When a circuit breaker closes, its main shaft turns 52° and latches. If it flies on, the toggles that it drives could pass their centre, and the breaker would not open. A fixed stop must catch the shaft at 56°.

Measured from the main shaft's axis:
- What strikes: the round nose of a steel arm, 12 thick, radius 9. At 56° the nose's centre is 42.9 behind and 31.2 above the axis, moving up and forward.
- What carries the stop: the case's sloping back, 4 mm steel. Its inner face is 54.3 behind the axis at a height of 40.2, and leans forward at 69° to the horizontal.
- Blow: allow 3 kN upward, as estimated for the latch; still to be tested.
- The stop's place must be held from the shaft's bearings, not from the sheet.
- Yearly number: 1,200.

The nose needs a flat face just above it, 40.2 over the shaft's axis, and the nearest steel is the sloping back. The stop is therefore a wedge that fills the corner between that face and the slope. It is laser cut from 12 mm S235, as thick as the nose, and welded on.

The flat underside begins 5 mm in front of the point of contact and runs back to the wall, so the nose lands on flat metal, not on the rounded front corner. The foot climbs 34 mm, which is 36 mm along the slope. The blow points upward, only 21° off the slope, so it mainly shears the joint. Only the fillet welds carry it: with a 3 mm throat down both sides, 3,000 N / (2 x 36 x 3 mm) = 14 MPa. The blow also passes 5 mm in front of the joint's middle, which bends the welds with 3,000 x 5 / (2 x 3 x 36² / 6) = 12 MPa. Even added up, 26 MPa is little for S235, which yields at 235 MPa.

A 6 mm hole lies 9 mm above the contact point. A jig set up from the shaft's bearings pegs the lug there during welding, so errors in the folded sheet don't shift the stop angle.

CAD program (CadQuery, mm):

```python
"""Stop lug. Welded to the sloping back. If the main shaft flies on beyond its latched place, the arm's nose meets it before the toggles pass their centre.

The origin is the point of contact, 42.9 behind the main shaft's axis and 40.2 above it; x runs to the rear, y up and z along the shaft.
MAIN and the case's sizes count from the case's front edge and its mounting face.
"""

import math
import cadquery as cq


def polar(radius, angle):
    return cq.Vector(radius * math.cos(math.radians(angle)), radius * math.sin(math.radians(angle)))


def heading(way):
    return math.degrees(math.atan2(way.y, way.x))


PLATE = 4
BACK = 166
KINK = 230
SHELF_FRONT = 224
SHELF = 76
JIG_HOLE = 6  # the welding jig pegs the lug here, from its mandrel in the main shaft's holes
MAIN = cq.Vector(130, 130)
MAIN_STOP = 56
SLOPE = heading(cq.Vector(SHELF_FRONT - BACK, SHELF - KINK))
HOOK_BRACKET = cq.Vector(BACK, KINK) + polar(58, SLOPE) + polar(PLATE, SLOPE - 90)
NOSE_R = 9
SHUT_STOP = MAIN + polar(53, MAIN_STOP - 20) + cq.Vector(0, NOSE_R)
CAM_T = 12
CORNER_R = 3


def slope_at(z):
    """The inside of the sloping back at this height."""
    return HOOK_BRACKET + polar((z - HOOK_BRACKET.y) / math.sin(math.radians(SLOPE)), SLOPE)


foot, top = (slope_at(SHUT_STOP.y + up) - SHUT_STOP for up in (0, 34))

# The upper edge runs from the top tangent to the upper round corner
corner = cq.Vector(-5, 12)
edge = corner - top
normal = (heading(edge) - math.degrees(math.acos(-CORNER_R / edge.Length))) % 360
tangent = corner + polar(CORNER_R, normal)

result = (
    cq.Workplane("XY")
    .moveTo(-5, 0)
    .lineTo(foot.x, foot.y)
    .lineTo(top.x, top.y)
    .lineTo(tangent.x, tangent.y)
    .threePointArc(corner + polar(CORNER_R, (normal + 180) / 2), (-8, 12))
    .lineTo(-8, 3)
    .threePointArc(cq.Vector(-5, 3) + polar(CORNER_R, 225), (-5, 0))
    .close()
    .moveTo(0, 9)
    .circle(JIG_HOLE / 2)
    .extrude(CAM_T)
)
```
